Datum: cage stop x 0 (rearward), centre y 0, housing underside z 0; mm.

- Job: lock a plug-in transceiver in its cage until the handle is swung.
- Cage tongue: takes a triangular post 2.65 long, 2.6 wide, 0.65 deep below z 0, locking face at x 2.5. A pull puts 90 N rearward on that face and must not unlatch it.
- Pivot: x -4, z -0.4. Cover seats 1.2 wide at y ±2.55 to ±3.5 take the pull; body claws 0.95 high at y ±3.65 to ±5 carry the lever vertically.
- Handle's cam pushes down 0.45 at x -7.55, starting from z -0.45; the post must then clear z 0.
- Return spring: Ø1.5 outside, Ø1.0 inside, at x 4.4, standing on z 1.3, 1.4 to 3 N.
- Fibre plugs fill y ±0.8 to ±5.5 above z 1.4, back to x 2.9. They must be out before the handle can swing, as its bar comes down across the ports.
- Cover ledges at z 0.7, near x 4, can set the rest height.
- 200,000 a year, 0–70 °C.

The given pivot sets the stroke: 0.45 mm at the cam becomes 0.45 x 6.5 / 3.55 = 0.82 mm at the post, so it clears the underside by 0.17 mm. The pivot also lies 0.075 mm below the post's middle, so a pull turns the post further out.

Post, axles and tail come as one nickel-plated zinc die casting, parted through the axles. The tail is 4 mm wide and thins to 0.6 mm under the plugs. A 1.2 mm rib along its middle reaches z 1.3 and stiffens it; as the tail swings up, the rib enters the gap between the ports. At full stroke the tail's top reaches z 1.49 at x 2.9, 0.09 mm into the plugs' room, which is empty by then. Wings at the rear rest on the cover's ledges, and a Ø0.9 pip centres the spring.

The axles are Ø1.1 in the cover's seats and step down to Ø0.8 in the claws. Their roots are the tight spot: 45 N x 0.625 mm / 0.131 mm³ = 215 MPa, near zinc's yield, so the 90 N must be proved by a pull test. The post has a square locking face and a ramp behind it for insertion.

CAD program (CadQuery, mm):

```python
"""Latch lever."""

import cadquery as cq

FLOOR = 0.7
PLAY, RUN = 0.1, 0.05  # a side: between castings, and round an axle
NOSE_FOOT = -1.4
BROW_X = -7
CATCH_X = -5.8
PORT_END = CATCH_X + 8.7
WINDOW_END = -2.5
AXLE_D, AXLE_TOP = 1.2, 0.55  # the handle's axle, which carries the cam
BAIL_Z = AXLE_TOP - AXLE_D / 2
CAM_FLAT = 0.3
LIP_X, LIP_Z, LEVER_W = (-9.2, -8.6), (-1.8, 0.5), 4.8
PIVOT_X, PIVOT_Z, PIVOT_D = -4, -0.4, 1.1  # below the post's middle, so that a pull holds the post out
JOURNAL_D = 0.8
CLAW_Y = (3.65, 5)
POST_X, POST_L, POST_W, POST_H = 2.5, 2.65, 2.6, 0.65  # latch post, SFF-8432
TIP_X = POST_X + POST_L
TAIL_W, TAIL_T, RIB_W, RIB_Z = 4, 0.6, 1.2, 1.3  # the tail stays under the plugs, its rib between them
WING_X, WING_W = 3.4, 3.2  # the wings rest on the cover and set the post's height
LEVER_GAP = 0.15
PAD_Z = BAIL_Z - CAM_FLAT - PLAY  # just below the handle's cam at rest
LEVER_PLAN = [(LIP_X[0], LEVER_W / 2), (-1.5, LEVER_W / 2), (0, TAIL_W / 2), (POST_X, TAIL_W / 2), (TIP_X, 0.5)]
SPRING_X = 4.4
SPRING_D = 1.5
WIRE = 0.25


def both_sides(half):
    """A plan outline from its half at +y."""
    return half + [(x, -y) for x, y in reversed(half)]


belly, hub, knee = NOSE_FOOT + 0.2, PIVOT_Z + PIVOT_D / 2 + 0.15, (-1, 1)
neck = (WINDOW_END + 0.5, hub)  # clears the floor of the ports as the lever slides into its claws
side = [
    (LIP_X[0], LIP_Z[0]), (LIP_X[1] + 0.2, LIP_Z[0]), (BROW_X, belly), (-1.5, belly), (-0.1, 0),
    (TIP_X, 0), (TIP_X, RIB_Z), (WING_X, RIB_Z), (WING_X - 0.2, TAIL_T), (PORT_END - 0.1, TAIL_T), knee,
    neck, (PIVOT_X - 0.6, hub), (-6, PAD_Z), (LIP_X[1], PAD_Z), (LIP_X[1], LIP_Z[1]), (LIP_X[0], LIP_Z[1]),
]
plan = (
    cq.Workplane("XY")
    .polyline(both_sides(LEVER_PLAN)).close()
    .extrude(2, both=True)
    .edges("|Z and <X").fillet(0.2)
)
lever = (
    cq.Workplane("XZ")
    .polyline(side).close()
    .extrude(LEVER_W / 2, both=True)
    .edges("|Y and <X").fillet(0.25)
    .intersect(plan)
)

# Axles, rib, wings, and a pip for the spring
pivot = cq.Workplane("XZ", origin=(PIVOT_X, 0, PIVOT_Z))
axle = pivot.circle(PIVOT_D / 2).extrude(CLAW_Y[0] - LEVER_GAP, both=True)
journal = pivot.circle(JOURNAL_D / 2).extrude(CLAW_Y[1], both=True)
rib = (
    cq.Workplane("XZ")
    .polyline([neck, (WING_X, hub), (WING_X, RIB_Z), (knee[0], RIB_Z)]).close()
    .extrude(RIB_W / 2, both=True)
)
wings = (
    cq.Workplane("XY", origin=(WING_X, 0, FLOOR))
    .box(TIP_X - WING_X, WING_W, RIB_Z - FLOOR, centered=(False, True, False))
)
pip = (
    cq.Workplane("XY", origin=(SPRING_X, 0, RIB_Z))
    .circle(SPRING_D / 2 - WIRE - RUN)
    .extrude(2 * WIRE, taper=12)
)
lever = lever.union(axle).union(journal).union(rib).union(wings).union(pip)

# Triangular post with a square locking face and a ramp
post = (
    cq.Workplane("XY")
    .polyline(both_sides([(POST_X, POST_W / 2), (TIP_X, 0.3)])).close()
    .extrude(-POST_H)
)
ramp = (
    cq.Workplane("XZ")
    .polyline([(POST_X + 1, -POST_H), (TIP_X, -POST_H), (TIP_X, -0.1)]).close()
    .extrude(POST_W, both=True)
)

result = lever.union(post).cut(ramp)
```
